Bracket for a laser switch that looks for missing floor ahead of a moving robot.
- Mounts under a roof plate, 1184 mm above the floor, on two M4 threads 40 apart. Datum: the plate's underside, and a line 22 mm behind those threads.
- Sensor: M18 x 1 barrel, 50 long, 45 g, held by two nuts 24 across flats.
- The beam points forward, 30 degrees below level. It leaves through a window 40.5 ahead of the datum and 59 below it; the clear opening is 44 x 16.
- The cover's inner face is 39 ahead of the datum.
- One degree of error moves the spot on the floor by about 80 mm.
- Vibration from sills; dry air. 400 a year.

The angle is what counts, so it is built in by one bend instead of an adjustable joint that could slip. The foot lies flat on the plate and the arm leans back 30 degrees from square to it, so a sensor nutted to the arm points 30 degrees down.

At 3 mm, mild steel is far stronger than a 45 g sensor needs, but it keeps its angle when the nuts are tightened. The arm is 54 wide and carries an 18.5 mm hole 30 along its slope, which puts the beam through the middle of the window. The foot reaches 34 forward, 5 short of the cover. It is laser-cut, folded and zinc plated. The bend angle needs checking on each batch, because a degree costs 80 mm on the floor.

CAD program (CadQuery, mm):

```python
"""Beam stand, drawn upside down: the plate's underside is z = 0, +z points down to the floor, and +y points forward from the datum line."""

import math
import cadquery as cq

PX = (1, 0, 0)


def sin(degrees):
    return math.sin(math.radians(degrees))


def cos(degrees):
    return math.cos(math.radians(degrees))


M4_CLEAR = 4.5
STAND_T = 3
BEAM_TILT = 30
BEAM_ARM = 30
BEAM_D = 18
STAND_FOOT, STAND_SCREWS = 34, [(-20, 22), (20, 22)]


def along_beam_stand(length):
    """On the middle line of its leaning arm."""
    return STAND_T / 2 - length * sin(BEAM_TILT), STAND_T / 2 + length * cos(BEAM_TILT)


tip_y, tip_z = along_beam_stand(BEAM_ARM + 16)
half_y, half_z = STAND_T / 2 * cos(BEAM_TILT), STAND_T / 2 * sin(BEAM_TILT)
mitre = STAND_T / 2 * math.tan(math.radians(BEAM_TILT))
inner = (STAND_T / 2 + mitre, STAND_T)
outer = (STAND_T / 2 - mitre, 0)

angle = (
    cq.Workplane("YZ")
    .polyline([
        outer,
        (STAND_FOOT, 0),
        (STAND_FOOT, STAND_T),
        inner,
        (tip_y + half_y, tip_z + half_z),
        (tip_y - half_y, tip_z - half_z),
    ])
    .close()
    .extrude(54 / 2, both=True)
)
angle = angle.edges(cq.selectors.NearestToPointSelector((0, *inner))).fillet(STAND_T)
angle = angle.edges(cq.selectors.NearestToPointSelector((0, *outer))).fillet(2 * STAND_T)

screws = cq.Workplane("XY").pushPoints(STAND_SCREWS).circle(M4_CLEAR / 2).extrude(STAND_T)

BEAM_PLANE = cq.Plane((0, *along_beam_stand(BEAM_ARM)), PX, (0, cos(BEAM_TILT), sin(BEAM_TILT)))
beam = cq.Workplane(BEAM_PLANE).circle((BEAM_D + 0.5) / 2).extrude(STAND_T, both=True)

result = angle.cut(screws).cut(beam)
```
